Every arm of a cleaning drone ends in a navigation lamp, and this part is its clear cap: 600 a year, in sun, spray and dust. The arm's end is a flat face about 45 mm across, round an open bore of 34 mm; this face is the datum. On it lies a round lamp board, 39.5 mm in diameter and 1.6 mm thick, with its light sources near the middle. Four M2.5 threads in the face lie 19.75 mm from the axis, at 45 degrees to the vertical, and the board is notched for their screws. The cap must hold the board down and let light out forwards and sideways.

Acrylic stays clear in sunlight and turns well from bar, so 600 a year need no mould.

The cap is 46 mm across and covers the board. Its recess is 1.4 mm deep for a 1.6 mm board, so the screws press the board on the arm and the rim stops 0.2 mm short of the face. Inside, a hollow 32 mm wide narrows towards the front and leaves room for the light sources; the front is 3.5 mm thick in the middle and steps down to 1.9 mm at 10 to 11 mm from the axis.

The screw heads sit on a flat step 10 mm up, 5 mm wide, which just takes their 4.5 mm heads. Inside that ring of a step the cap rises to 15 mm in the middle, so light also leaves sideways over the heads. Liquid thread locker crazes acrylic, so the screws need a dry nylon patch.

The part in build123d (millimetres):

```python
"""Lamp lens. Z = 0 is its rim, 0.2 mm in front of the arm's face, and Z points away from the arm."""

from math import cos, radians, sin
from build123d import *

DOWN = (0, 0, -1)
ON = (Align.CENTER, Align.CENTER, Align.MIN)
CLEAR = {2.5: 2.7, 3: 3.4, 4: 4.5, 5: 5.5, 6: 6.6, 8: 8.2}
LAMP_SCREW_R = 19.75
LAMP_BOARD_D = 39.5
LENS_STEP = 10
LENS_RECESS = 1.4
LENS = [(0, 15), (4.5, 15), (5.5, 14.2), (9, 14.2), (10, 13.4), (13.6, 13.4), (17, LENS_STEP), (22, LENS_STEP), (23, 9), (23, 0),
        (LAMP_BOARD_D / 2 + 0.2, 0), (LAMP_BOARD_D / 2 + 0.2, LENS_RECESS), (16, LENS_RECESS), (16, 7), (11, 11.5), (0, 11.5)]


def cross(x, y):
    """The four places at plus and minus x and y."""
    return [(a * x, b * y) for a in (-1, 1) for b in (-1, 1)]


def polar(r, angle):
    return r * cos(radians(angle)), r * sin(radians(angle))


def plain(points, along, d, depth):
    """Drilled holes that start at the points."""
    return [{"at": p, "along": along, "d": d, "depth": depth} for p in points]


def drill(holes):
    """Cuts the holes out of the part that is being built."""
    for hole in holes:
        with Locations(Plane(hole["at"], z_dir=hole["along"])):
            Cylinder(hole["d"] / 2, hole["depth"], align=ON, mode=Mode.SUBTRACT)
            if "tap" in hole:
                Cylinder(hole["tap"] / 2, hole["tap_depth"], align=ON, mode=Mode.SUBTRACT)


def outline(points, mode=Mode.ADD):
    """A polygon through the points, whichever way round they run."""
    area = sum(a[0] * b[1] - b[0] * a[1] for a, b in zip(points, [*points[1:], points[0]]))
    Polygon(*(points if area > 0 else points[::-1]), align=None, mode=mode)


def turned(profile):
    """A piece of revolution about Z, from its half section (r, z)."""
    with BuildPart() as piece:
        with BuildSketch(Plane.XZ):
            outline(profile)
        revolve(axis=Axis.Z)
    return piece.part


LAMP_SCREWS = cross(*polar(LAMP_SCREW_R, 45))
LENS_HOLES = plain([(x, y, LENS_STEP) for x, y in LAMP_SCREWS], DOWN, CLEAR[2.5], LENS_STEP + 1)

with BuildPart() as lens:
    add(turned(LENS))
    drill(LENS_HOLES)

result = lens.part
```
